Two 5 mm status lamps must show in the front window of a desktop unit, but they may not be fixed to the front panel, because it comes off with the cover. The nearest firm place is a steel wall behind it, with two M4 threads 98 mm apart, one above the other.

Midway between them and straight ahead is the middle of the window, 18 wide and 48 high; the panel's inner face is 68 ahead of the wall and its outer face 72. The lamps sit 24 apart, one above the other, in snap-in holders for 8 mm holes, and are wired from behind. A finger may press on them with 30 N, and nobody should be able to reach in through the window.

A hat-shaped strip bridges the distance: two feet on the wall, two legs and a face, with four bends in 1.5 mm steel. The face stands 67 ahead of the wall, 1 mm behind the panel, so the holders' rims come up inside the window and the panel can still slide on and off.

The face also shuts the window. It is 30 wide and 76 high behind an opening of 18 x 48, and 1 mm is no way in for a finger.

A press of 30 N runs straight down both legs into the wall, so they need no ribs. The open sides leave room for the lamps' leads. Each foot is 20 long and has a 5 mm hole for its M4 screw, which takes up what four bends add to the spacing. Laser cutting needs no tool of its own; tumbling takes off the burrs, and zinc follows.

CAD program (FreeCAD, mm):

```python
"""Lamp bracket."""

import FreeCAD as App
import Part
from FreeCAD import Vector

LAMP_PITCH = 24
T = 1.5
BEND_R = 2
WIDE = {3: 3.7, 4: 5, 5: 6.5}  # where bends, welds or a long span lie between the screws
LAMP_W, LAMP_FACE, LAMP_D, LAMP_FOOT, LAMP_SCREW, LAMP_HOLE = 30, 76, 67, 20, 49, 8

z, foot = LAMP_FACE / 2, LAMP_FACE / 2 + LAMP_FOOT
outer_r = BEND_R + T


def point(y, z):
    return Vector(-LAMP_W / 2, y, z)


def line(start, end):
    return Part.LineSegment(start, end).toShape()


def bend(start, end, centre):
    """Quarter arc from start to end."""
    middle = (start - centre) + (end - centre)
    middle.normalize()
    middle.multiply((start - centre).Length)
    return Part.Arc(start, centre + middle, end).toShape()


# Upper half of the bent strip, mirrored to the lower half
face_centre = point(-LAMP_D + outer_r, z - outer_r)
foot_centre = point(-outer_r, z + BEND_R)
p = [
    point(-LAMP_D, 0),
    point(-LAMP_D, z - outer_r),
    point(-LAMP_D + outer_r, z),
    point(-T - BEND_R, z),
    point(-T, z + BEND_R),
    point(-T, foot),
    point(0, foot),
    point(0, z - T + outer_r),
    point(-outer_r, z - T),
    point(T - LAMP_D + BEND_R, z - T),
    point(T - LAMP_D, z - T - BEND_R),
    point(T - LAMP_D, 0),
]
profile = Part.Wire([
    line(p[0], p[1]),
    bend(p[1], p[2], face_centre),
    line(p[2], p[3]),
    bend(p[3], p[4], foot_centre),
    line(p[4], p[5]),
    line(p[5], p[6]),
    line(p[6], p[7]),
    bend(p[7], p[8], foot_centre),
    line(p[8], p[9]),
    bend(p[9], p[10], face_centre),
    line(p[10], p[11]),
    line(p[11], p[0]),
])
half = Part.Face(profile).extrude(Vector(LAMP_W, 0, 0))
bracket = half.fuse(half.mirror(Vector(0, 0, 0), Vector(0, 0, 1))).removeSplitter()

for pitch, d in ((2 * LAMP_SCREW, WIDE[4]), (LAMP_PITCH, LAMP_HOLE)):
    for hole_z in (-pitch / 2, pitch / 2):
        hole = Part.makeCylinder(d / 2, LAMP_D, Vector(0, 0, hole_z), Vector(0, -1, 0))
        bracket = bracket.cut(hole)

result = bracket
Part.show(result)
```
